Encoder and tool-clamp switches of a milling spindle work in a closed room, whose wall is this part. It joins the rear bearing seat to a cylinder plate 80 mm behind, both with 95.98 mm spigots 6 mm long, and must pass a 120 mm bore; on a 106 mm circle it continues eight 5.2 mm services (11.25, 78.75, 145, 180, 232.5, 258.75, 281.25 and 315°), sealed by O-rings in the neighbours' faces, and lets four M6 tie screws through at 25, 115, 205 and 295°. A switch carrier, 95.96 mm across, lies 34 to 46 mm behind the front joint and has to be set lengthways and locked from outside, oil mist must drain into the exhaust at 180°, release oil loads the tie screws with 8.6 kN, and fluid spray must stay out of all 300 made yearly.

A plain tube does this job: 119.6 mm outside to pass the 120 mm bore, 96 mm inside for the spigots. Its cross-section is about 3,690 mm² after the holes, so tie screws tightened to 10 kN each, well above their share of the 8.6 kN to keep the joints shut, press it with only 11 MPa. The holes are what use up the wall. The services keep 2.4 mm to the bore, and the 6.6 mm tie-screw holes 1.7 mm.

Both end faces stay flat, since the O-ring pockets are in the neighbours. That leaves turning, straight drilling and facing, in 42CrMo4 with nickel against the fluid.

The drain is a 4.2 mm radial hole, 7 mm from the front. It crosses the exhaust passage and opens mostly behind the seat's spigot, at the lowest point when the spindle lies level. An M5 plug closes its outer end.

Two M3 threads go through the wall at 45 and 67.5°, between the services. Their set screws press the carrier against the far side once it has been set. These threads and both flat joints would let spray creep into the room, as the tube has no seal of its own there. At assembly the set screws therefore get thread sealant, and both end faces a thin film of sealing compound, kept clear of the passages. The film also covers the 1.3 mm of flat face between the tie-screw holes and the bore's chamfer, since spray can creep in along those screws. Whoever resets the carrier or opens a joint has to clean off the old sealant and put on new.

CAD program (CadQuery, mm):

```python
"""Sensor housing.

z runs to the rear from the front joint. Stations (X_... and those of the carrier screws) count from the front face of the spindle's nozzle ring, X_SENSOR ahead of that joint.
At assembly both end faces get a thin film of sealing compound, kept clear of the passages.
"""

from math import cos, radians, sin
import cadquery as cq

EDGE = 0.4  # chamfer on turned edges


def evenly(count, first=0):
    return [first + 360 * k / count for k in range(count)]


def ring(radius, *angles):
    return [(radius * cos(radians(a)), radius * sin(radians(a))) for a in angles]


BODY_D = 120
REAR_D = BODY_D - 0.4  # the rear sections pass through the head's bore first
BORE = 96
RING_L = 10
COVER_L = 10
FRONT_SEAT_L = 15
HOUSING_L = 257
REAR_SEAT_L = 18
SENSOR_L = 80
X_COVER = RING_L
X_FRONT_SEAT = X_COVER + COVER_L
X_HOUSING = X_FRONT_SEAT + FRONT_SEAT_L
X_REAR_SEAT = X_HOUSING + HOUSING_L
X_SENSOR = X_REAR_SEAT + REAR_SEAT_L
SPIGOT_L = 6
WALL_R, PASSAGE_D = 53, 5.2
SEAL_AIR = 11.25
WATER_IN = 78.75
EXHAUST, COOLANT, WATER_OUT, REAR_OIL, FRONT_OIL = 180, 232.5, WATER_IN + 180, 281.25, 315
PROBE = 145  # the lead of a bearing's temperature probe
TO_NOSE = [SEAL_AIR, EXHAUST, COOLANT, FRONT_OIL, PROBE]
TO_HOUSING = TO_NOSE + [WATER_IN, WATER_OUT]
TO_REAR_SEAT = TO_HOUSING + [REAR_OIL]
PLUG, PLUG_DRILL, PLUG_L, PLUG_RUN_OUT = 5, 4.2, 4, 3.2  # M5 set screws, set in sealant, close the cross drillings
PLUG_SUNK = 0.3
TIE_SCREWS = ring(WALL_R, *evenly(4, 25))  # M6, through all rear sections
CARRIER_SCREWS = [(45, 348), (67.5, 352)]
CARRIER_SCREW_D = 3


def radial(angle, z, d, depth):
    """A cutter for a radial hole, from the outside inwards."""
    x, y = ring(REAR_D / 2, angle)[0]
    plane = cq.Plane(origin=(x, y, z), xDir=(0, 0, 1), normal=(-x, -y, 0))
    return cq.Workplane(plane).circle(d / 2).extrude(depth)


through = REAR_D / 2 - BORE / 2 + 1

result = (
    cq.Workplane("XY")
    .circle(REAR_D / 2)
    .circle(BORE / 2)
    .extrude(SENSOR_L)
    .faces("<Z or >Z")
    .edges()
    .chamfer(EDGE)
    # passages
    .faces(">Z")
    .workplane(origin=(0, 0, SENSOR_L))
    .pushPoints(ring(WALL_R, *TO_REAR_SEAT))
    .hole(PASSAGE_D)
    # tie screw holes
    .faces(">Z")
    .workplane(origin=(0, 0, SENSOR_L))
    .pushPoints(TIE_SCREWS)
    .hole(6.6)
)

# drain, from the bore through the exhaust passage to its plug
result = result.cut(radial(EXHAUST, SPIGOT_L + 1, PLUG_DRILL, through))
result = result.cut(radial(EXHAUST, SPIGOT_L + 1, PLUG, PLUG_SUNK + PLUG_L + PLUG_RUN_OUT))

# carrier screw holes; their set screws go in with thread sealant
for a, x in CARRIER_SCREWS:
    result = result.cut(radial(a, x - X_SENSOR, CARRIER_SCREW_D, through))
```
